The hub joins a drone's rotor shaft to two blades that swing freely on it. Heights are from the shoulder near the shaft's top.

- Shaft: above the shoulder it is 1.3 mm across, knurled and 4.3 long. The hub stays on it for good.
- The pod below tops out at 1.7, with a 4.4 mm hole round the shaft.
- Blade roots: 5.6 mm wide, 3.0 thick, with 3.25 mm holes, 6 mm either side of the shaft, lying between heights 5.3 and 8.3. They swing at least 92° from straight out.
- A top plate closes the head. It has a 3.1 mm socket over each blade pivot, from height 8.4 to 9.3. It is clamped by one 1.4 mm screw on the axis, seats at 8.0 and must come off to change blades.
- At 8,400 rpm each blade pulls outward with about 8 N. Torque reaches 10 mN·m and lift 0.5 N.
- 800,000 a year.

Blades get changed and the shaft joint doesn't, so the hub is the half that stays. It is a single ABS moulding that carries the pivots, the shaft bore and the screw hole.

The plate is 17.8 x 6 mm and 1.2 mm thick, with a 3 mm post for each blade. The posts reach into the top plate's sockets and are held at both ends. Across a post's 5.9 mm² of section, 8 N makes only 1.4 MPa of shear. Posts are cored 1.2 mm from below, so they do not sink as they cool.

A 3.8 mm stem reaches down through the pod's hole to the shaft's shoulder. Its 1.28 mm bore is pressed over the knurl along the whole tip. Above the plate, a 3.4 mm stem carries the screw and stops the top plate at height 8.0, so tightening the screw never pinches the blades. The roots get 3.2 mm of height for their 3.0.

CAD program (FreeCAD, mm):

```python
"""Rotor hub. The lower plate, with a post for each blade, a stem on the shaft and a boss for the one screw.

z = 0 is the top plate's upper face, so the shaft's shoulder is at z = -10.3. SHAFT and ROTOR_TOP give heights from the pod's underside."""

import math
import FreeCAD as App
import Part
from FreeCAD import Vector

WALL = 1.0
SMALL_PILOT = 1.1
SHAFT_TIP_D, SHAFT_STEP, SHAFT_Z1 = 1.3, 12.9, 17.2
ROTOR_TOP = 23.2
HUB_LONG, HUB_WIDE, HUB_PLATE, HUB_GAP, HUB_BASE = 18.8, 7, 1.9, 3.2, 1.2
HUB_PIVOT, HUB_POST, HUB_SOCKET, HUB_STEM, HUB_BOSS = 6, 3, 0.9, 3.4, 2.3


def slope(degrees):
    return math.tan(math.radians(degrees))


def slot(long, wide, z, height):
    """A round-ended plate, long and wide overall, from z up by height."""
    r = wide / 2
    x = long / 2 - r
    edges = [
        Part.LineSegment(Vector(-x, -r, z), Vector(x, -r, z)).toShape(),
        Part.Arc(Vector(x, -r, z), Vector(x + r, 0, z), Vector(x, r, z)).toShape(),
        Part.LineSegment(Vector(x, r, z), Vector(-x, r, z)).toShape(),
        Part.Arc(Vector(-x, r, z), Vector(-x - r, 0, z), Vector(-x, -r, z)).toShape(),
    ]
    return Part.Face(Part.Wire(edges)).extrude(Vector(0, 0, height))


def peg(d, z0, z1, at=(0, 0), draft=0.5):
    """A round boss or core pin, d across at z0, narrowing toward z1 by draft."""
    long = abs(z1 - z0)
    return Part.makeCone(d / 2, d / 2 - long * slope(draft), long, Vector(at[0], at[1], z0), Vector(0, 0, z1 - z0))


def turned(profile):
    """A profile of (radius, z) revolved about z."""
    points = [Vector(x, 0, z) for x, z in profile]
    face = Part.Face(Part.makePolygon(points + points[:1]))
    return face.revolve(Vector(0, 0, 0), Vector(0, 0, 1), 360)


def pilot(d, mouth, floor):
    """A pilot hole with a lead-in, going down from mouth to floor."""
    r = d / 2
    return turned([(0, mouth + 1), (r + 0.2, mouth + 1), (r + 0.2, mouth), (r, mouth - 0.2), (r, floor), (0, floor)])


def blade_pivots():
    return [(HUB_PIVOT, 0), (-HUB_PIVOT, 0)]


face = -HUB_PLATE - HUB_GAP
under = face - HUB_BASE
end, tip = SHAFT_STEP - ROTOR_TOP, SHAFT_Z1 - ROTOR_TOP
r, post_top, tight = HUB_POST / 2, HUB_SOCKET - HUB_PLATE, SHAFT_TIP_D / 2 - 0.011

hub = slot(HUB_LONG - 1, HUB_WIDE - 1, under, HUB_BASE)
bosses = [peg(HUB_STEM, face, -HUB_BOSS), peg(HUB_STEM + 0.4, under, end)]
post = turned([(0, face), (r + 0.035, face), (r, post_top - 0.3), (r - 0.3, post_top), (0, post_top)])
bosses += [post.translated(Vector(x, y, 0)) for x, y in blade_pivots()]
hub = hub.multiFuse(bosses).removeSplitter()

for at in blade_pivots():
    hub = hub.cut(peg(HUB_POST - 1.8, under, post_top - WALL, at))
hub = hub.cut(turned([(0, tip), (tight, tip), (tight, end + 0.3), (tight + 0.3, end), (0, end)]))
hub = hub.cut(pilot(SMALL_PILOT, -HUB_BOSS, tip))

result = hub.removeSplitter()
Part.show(result)
```
